Two cross shafts turn the lifting arms of a load-carrying robot, and this is the shaft itself. It lies between two fixed walls whose inner faces are 204 mm to each side of its middle, each with a bush flange 1.5 mm thick, and it has to be lowered in between them. Loose 25 mm stubs, pushed in through the walls afterwards, enter its ends by 40 mm and carry it. Lifting arms 78 mm long are welded on from 167 to 182 mm on both sides, and one of the two shafts also has a drive lever from 104 to 124 mm on the left. Up to 330 N·m passes from that lever to the near arm and 580 N·m to the far one, and the two arms must rise within 1 mm of each other. The robot works indoors; 1,600 shafts are needed a year.

Torque and twist decide the section, so the shaft is a tube: S355, 40 mm outside with an 8 mm wall. At 580 N·m the shear stress is 580,000 × 20 / 218,750 = 53 MPa. Over the 271 mm to the far arm, that twists it by 0.5°, or 0.7 mm at the arm's end.

It is sawn and faced to 404 mm, which leaves 0.5 mm to the bush flange at each end, so it drops in between the walls.

The tube's 24 mm bore needs only 0.5 mm a side taken out to seat the 25 mm stubs, 40 deep. That is bored, not reamed, and only after the levers are welded on, because welding would pull finished bores out of line and a reamer would just follow the pulled tube. Small chamfers at the mouths lead the stubs in.

CAD program (CadQuery, mm):

```python
"""Rock shaft, drawn standing on end: z = 0 is its middle, and +z points to the robot's left."""

import cadquery as cq

LEAD = 0.5
WALL_Y = 204
SHAFT_D, SHAFT_WALL, SHAFT_PLAY, STUB_D, STUB_DEEP = 40, 8, 0.5, 25, 40
BUSH_FLANGE = 1.5
SHAFT_END = WALL_Y - BUSH_FLANGE - SHAFT_PLAY

shaft = (
    cq.Workplane("XY")
    .cylinder(2 * SHAFT_END, SHAFT_D / 2)
    .faces(">Z").workplane().hole(SHAFT_D - 2 * SHAFT_WALL)
    .faces(">Z").workplane().hole(STUB_D, STUB_DEEP)
    .faces("<Z").workplane().hole(STUB_D, STUB_DEEP)
    .faces("<Z or >Z").edges(cq.selectors.RadiusNthSelector(0)).chamfer(LEAD)
)

result = shaft
```
